On a lift table, a fixture can float sideways. As the table comes down, this part has to bring it back to the middle and keep it there. Heights are from the top of the fixed base plate, with the table down.

- It stands on the 15 mm base plate, which can be reached from below.
- The table has a 42 mm hole around it at 610 to 625 mm. The table rises by 1,000 mm and leaves it behind.
- The fixture carries a cone, open downwards: mouth 150 mm across at 671 mm, narrowing to a 40.5 mm bore from 713 to 728 mm. A closed cap ends at 771 mm.
- The fixture may arrive up to 64 mm off centre.
- Side load: 200 N while centring, 2 kN when the vehicle makes an emergency stop.
- Indoor, dusty, no upkeep.
- 120 a year.

The bore of 40.5 mm calls for a 40 mm rod. Bright C45 bar has that size as bought, so only the ends are turned.

The rod is 765 mm long, 6 mm short of the cap, so it meets the cone as early as it can. The top 30 mm taper to a flat 10 mm across. With the fixture 64 mm off, the tip's edge is at 69 mm, inside the mouth's radius of 75 mm. The full diameter starts at 735 mm, above the bore, so the lowered fixture sits on the parallel part.

As a free cantilever the rod would bend by about 1 mm under 200 N at its tip. The table's hole, with 1 mm of play all round, then steadies it. In an emergency stop, 2 kN acts about 100 mm above that hole and gives 32 MPa there.

One M16 thread, 28 mm deep, in the foot takes a bolt from below. Zinc plating keeps it from rusting without oil that would hold dust.

The model, in OpenSCAD:

```openscad
// Centring rod.

$fn = 96;

DECK = 190;
PAD = [710, 50, 20];
BASE_Z = DECK + PAD[2];
BASE_T = 15;
BASE_TOP = BASE_Z + BASE_T;
ROD_D = 40;
ROD_TIP = 990;
PITCH = 2;  // M16
DRILL_POINT = 0.3;  // of the diameter, at 118 degrees
eps = 0.01;

// Blind tapped hole: the thread, three pitches of tap drill under it, and the drill's point.
module tap(d, depth) {
    core = d - PITCH;
    end = depth + 3 * PITCH;
    rotate_extrude()
        polygon([
            [0, -eps], [d / 2, -eps], [d / 2, depth],
            [core / 2, depth], [core / 2, end], [0, end + DRILL_POINT * core]
        ]);
}

r = ROD_D / 2;
top = ROD_TIP - BASE_TOP;

difference() {
    rotate_extrude()
        polygon([[0, 0], [r - 1, 0], [r, 1], [r, top - 30], [5, top], [0, top]]);
    tap(16, 28);
}
```
